- Covers three supply terminals that stay live with the main breaker off. No finger may reach them, and the cover must lift off alone.
- Datum: the chassis pan, below the middle of the breaker's supply face; x outward along the cables, y across, z up.
- Breaker: 105 mm wide, top at z = 87. Terminal wells at y = 0 and ±35, open above, are 24 mm wide and run 21 mm in from the face. Arc gas leaves them at z = 70 to 82.
- Cable saddle: side wings 2 mm thick on the pan, out to y = ±78; end wall's outside at x = 67.5, top at z = 73. Cores lie in its 20 mm notches, axes at z = 61.
- M5 threads in the pan: x = 34, y = ±68. The saddle's own screws, with 10 mm washers, stay at x = 50.5, y = ±68.
- Phase barriers reach z = 83.5; the board's inner cover starts at z = 88.
- Dry room; 1,200 a year.

Clear polycarbonate lets the electrician see the lugs without uncovering them, and this grade is flame-retardant. At 1,200 a year I cut it from 2 mm sheet with a rule die and bend it hot, which avoids a large mould.

The roof lies from z = 84 to 86, between the barriers and the inner cover. Three fingers, 23 mm wide, run on from it into the wells and leave 0.5 mm all round. Cheeks overlap the breaker's sides by 11.5 mm, also 0.5 mm clear.

At the cable end a flap hangs 0.5 mm outside the saddle's wall. Its notches are open at the bottom, so the shield lifts straight off the cores. Above each core a vent of 25 x 6 mm, centred at z = 77, lies in line with the breaker's gas outlet.

The feet stand on the saddle's wings and take two M5 screws. Two 12 mm holes pass over the saddle's washers, so the saddle stays fixed when the shield comes off.

The model, in build123d:

```python
"""Supply shield. Hood on the saddle's wings, with a finger over each terminal well, cheeks beside the breaker and a flap down onto the cores.

Origin: on the pan, 0.5 mm outside the middle of the breaker's supply face, so x here is 0.5 mm less than in the brief."""

from build123d import *

SHEET, BEND_R = 1.5, 1.5  # box, door and dead front
PAN_W = 300
RISER_H = 27
MAIN_X = 87
MAIN_L = 165
MAIN_W = 105
MAIN_H = 60
PHASE_PITCH = 35
TERMINAL_Z = 24
PHASES, PHASE_YS = 3, (PHASE_PITCH, 0, -PHASE_PITCH)
MAIN_END = MAIN_X + MAIN_L / 2  # its supply face
SHIELD_L, SHIELD_T, SHIELD_R, SHIELD_PLAY = 67, 2, 2, 0.5
SHIELD_X, SHIELD_W, SHIELD_H = MAIN_END + SHIELD_PLAY, MAIN_W + 2 * SHIELD_PLAY + SHIELD_T, RISER_H + MAIN_H - 1
SHIELD_FOOT, SHIELD_FINGER, SHIELD_CHEEK, SHIELD_SCREW_PITCH = 24, (21, 23), (12, 52), 136
CORE_WINDOW = 20
CORE_H = RISER_H + TERMINAL_Z + CORE_WINDOW / 2  # of their axes above the pan
SADDLE_L = SHIELD_PLAY + SHIELD_L
SADDLE_SCREW_IN = 17
SADDLE_SCREW_ROOM = 12
VENT = (25, 6)
FLAP_VENT_H = 77
CLEARANCE = {3: 3.4, 4: 4.5, 5: 5.5, 6: 6.6, 8: 9}
UNDER = (Align.CENTER, Align.CENTER, Align.MAX)
CUT = Mode.SUBTRACT
SIDES = (-1, 1)


def folded(plane, corners, thick=SHEET, radius=BEND_R):
    """Section of a bent strip whose middle runs through the corners; radius is the inside one."""
    path = [Vector(corner) for corner in corners]
    ways = [(b - a).normalized() for a, b in zip(path, path[1:])]
    left, right, rounds = [], [], []
    for point, a, b in zip(path, [ways[0], *ways], [*ways, ways[-1]]):
        mitre = Vector(0, 0, 1).cross(a + b) * (thick / 2 / (1 + a.dot(b)))
        left.append(point + mitre)
        right.append(point - mitre)
        if turn := a.cross(b).Z:
            rounds += [(left[-1], radius + thick * (turn < 0)), (right[-1], radius + thick * (turn > 0))]
    with BuildSketch(plane) as section:
        Polygon(*right, *left[::-1], align=None)
        for corner, size in rounds:
            fillet(section.vertices().sort_by_distance(corner)[0], size)
    return section.sketch


def both_sides(half):
    """The corners of a symmetric section, from those of its right half."""
    return [(-u, v) for u, v in half[::-1]] + half


SHIELD_SCREWS = [(SHIELD_X + SHIELD_L / 2, s * SHIELD_SCREW_PITCH / 2) for s in SIDES]
SADDLE_SCREWS = [(MAIN_END + SADDLE_L - SADDLE_SCREW_IN, s * SHIELD_SCREW_PITCH / 2) for s in SIDES]

leg, mid, fold = SHIELD_W / 2, SHIELD_T / 2, SHIELD_R + SHIELD_T
hat = both_sides([(leg, SHIELD_H - mid), (leg, SHIELD_T + mid), (leg + SHIELD_FOOT, SHIELD_T + mid)])
end = SHIELD_L + SHIELD_PLAY + mid
flap = [(SHIELD_L / 2, SHIELD_H - mid), (end, SHIELD_H - mid), (end, CORE_H - SHIELD_R)]
with BuildPart() as shield:
    extrude(folded(Plane.YZ, hat, SHIELD_T, SHIELD_R), SHIELD_L, dir=(1, 0, 0))
    toes = shield.edges().filter_by(Axis.Z).group_by(Axis.Y)
    fillet(toes[0] + toes[-1], SHIELD_R)
    with Locations((SHIELD_L, 0, SHIELD_H)):  # corner reliefs
        Box(2 * fold, PAN_W, fold + mid, align=UNDER, mode=CUT)
    extrude(folded(Plane.XZ, flap, SHIELD_T, SHIELD_R), leg + mid - fold, both=True)
    with BuildSketch(Plane.YZ.offset(end)):
        with Locations([(y, CORE_H + CORE_WINDOW / 2) for y in PHASE_YS]):
            RectangleRounded(CORE_WINDOW, CORE_H, CORE_WINDOW / 2 - mid, align=(Align.CENTER, Align.MAX))
        with Locations([(y, FLAP_VENT_H) for y in PHASE_YS]):
            RectangleRounded(*VENT, mid)
    extrude(amount=mid, both=True, mode=CUT)
    with BuildSketch(Plane.XY.offset(SHIELD_H)):
        with GridLocations(0, PHASE_PITCH, 1, PHASES):
            RectangleRounded(2 * SHIELD_FINGER[0], SHIELD_FINGER[1], SHIELD_R)
    extrude(amount=-SHIELD_T)
    with BuildSketch(*[Plane.XZ.offset(s * leg) for s in SIDES]):
        with Locations((0, RISER_H + mid)):
            RectangleRounded(2 * SHIELD_CHEEK[0], SHIELD_CHEEK[1], SHIELD_R, align=(Align.CENTER, Align.MIN))
    extrude(amount=mid, both=True)
    with Locations([(x - SHIELD_X, y) for x, y in SHIELD_SCREWS]):
        Hole(CLEARANCE[6] / 2)
    with Locations([(x - SHIELD_X, y) for x, y in SADDLE_SCREWS]):  # it lifts off over the saddle's screws
        Hole(SADDLE_SCREW_ROOM / 2)

result = shield.part
```
